- 600 a year, for a hollow robot joint. The part closes the gear's output side and passes torque to whatever bracket is bolted on.
- Datum: the axis, and the face where the bracket seats (z = 0), with z toward the gear.
- Bracket: 64 H7 hole, twelve M4 screws on a 77 mm circle every 30 degrees, and a radial slot 3.02 mm wide and 2.5 mm deep at 45 degrees for a 3 x 8 mm dowel. One bracket has a recess 87 mm across and 6 mm deep, with a 1 mm radius at its root.
- Gear: 86 mm face at z = 6 with a 65 mm bore 1.5 mm deep and, round the bore, a 67 x 1 mm O-ring in a groove. M3 threads on the 77 mm circle at 15, 105, 195 and 285 degrees. A cam turns from z = 7.5.
- Steel tube: head 25.06 mm across, starting at z = 1 and turning with this part. Hoses need 13 mm through the middle.
- Load: 133 N m continuous and 217 N m peak, as twist or tilt. Grease behind, room air in front.

Concentricity matters most, because bracket, gear and tube all centre here. The part is turned from bar, with a 63.97 mm pilot in front, a 64.97 mm pilot behind and a 25 mm seat for the tube. The rear pilot is 1 mm high and stops 0.5 mm short of the cam.

The tube's 0.06 mm interference strains the seat by at most 0.24%, about 170 MPa. 7075 takes that at a third of its yield and stays light.

The disc is 6 mm thick and clamped flat between bracket and gear, so the torque passes by friction. Twelve clearance holes let the M4 screws through. Four M3 screws keep the flange on the gear while the bracket is off. Their seats are 3.2 mm deep, so 3 mm heads stay under the face, and they run out to the rim. The dowel is pressed into a 2.98 mm hole. Anodising protects the surface. The flat rear face presses on the gear's O-ring, inside all the screw holes, and threadlocker seals the screws.

The part in CadQuery (millimetres):

```python
"""Output flange."""

import math
import cadquery as cq

PILOT_PLAY = 0.03
SEAT_UNDER = 0.02
LEAD_IN, EDGE = 0.5, 0.3
CLEAR = {2: 2.4, 2.5: 2.7, 3: 3.4, 4: 4.5, 5: 5.5}
M3_HEAD_ROOM = 6
DOWEL_D = 3
DOWEL_SEAT_D = DOWEL_D - SEAT_UNDER
BORE_D, OUTPUT_D, FLANGE_T = 13, 86, 6
PILOT_D, PILOT_H = 64, 2  # output pilot, H7/h7
LOAD_PCD, LOAD_COUNT = 77, 12
FLANGE_SCREW_ANGLES, FLANGE_SCREW_Z = (15, 105, 195, 285), 3.2
SPLINE_PILOT_D, SPLINE_PILOT_Z = 65, 7
FLANGE_DOWEL_ANGLE = 45
TUBE_HEAD_D = 25
TUBE_START = 1
FLANGE_PROFILE = (
    [(PILOT_D - PILOT_PLAY, -PILOT_H, LEAD_IN), (PILOT_D - PILOT_PLAY, 0), (OUTPUT_D, 0, LEAD_IN), (OUTPUT_D, FLANGE_T, EDGE),
     (SPLINE_PILOT_D - PILOT_PLAY, FLANGE_T), (SPLINE_PILOT_D - PILOT_PLAY, SPLINE_PILOT_Z, EDGE)],
    [(BORE_D, -PILOT_H, LEAD_IN), (BORE_D, TUBE_START), (TUBE_HEAD_D, TUBE_START), (TUBE_HEAD_D, SPLINE_PILOT_Z, LEAD_IN)])


def polar(radius, angle):
    return radius * math.cos(math.radians(angle)), radius * math.sin(math.radians(angle))


def spots(radius, angles):
    """Points on a circle, at the given angles or at so many even steps."""
    return [polar(radius, a) for a in (range(0, 360, 360 // angles) if isinstance(angles, int) else angles)]


def chamfered(profile):
    """The closed turned outline as (radius, z), with its chamfers cut."""
    corners = profile[0] + profile[1][::-1]
    loop = [(p[0] / 2, p[1]) for p in corners]
    outline = []
    for k, point in enumerate(corners):
        here = loop[k]
        if len(point) == 2:
            outline.append(here)
            continue
        for other in (loop[k - 1], loop[(k + 1) % len(loop)]):
            outline.append(tuple(a + (b - a) * point[2] / math.dist(here, other) for a, b in zip(here, other)))
    return outline


LOAD_HOLES = spots(LOAD_PCD / 2, LOAD_COUNT)
FLANGE_HOLES = spots(LOAD_PCD / 2, FLANGE_SCREW_ANGLES)
FLANGE_DOWEL = polar(LOAD_PCD / 2, FLANGE_DOWEL_ANGLE)

flange = (
    cq.Workplane("XZ")
    .polyline(chamfered(FLANGE_PROFILE)).close()
    .revolve(360, (0, 0, 0), (0, 1, 0))
    .copyWorkplane(cq.Workplane("XY", origin=(0, 0, SPLINE_PILOT_Z)))
    .pushPoints(LOAD_HOLES).hole(CLEAR[4])
    .pushPoints(FLANGE_HOLES).hole(CLEAR[3])
    .pushPoints([FLANGE_DOWEL]).hole(DOWEL_SEAT_D)
)

# the screw heads' seats open to the rim
for angle in FLANGE_SCREW_ANGLES:
    flange = flange.cut(
        cq.Workplane("XY")
        .center(*polar(LOAD_PCD / 2 + M3_HEAD_ROOM, angle))
        .slot2D(3 * M3_HEAD_ROOM, M3_HEAD_ROOM, angle)
        .extrude(FLANGE_SCREW_Z)
    )

result = flange
```
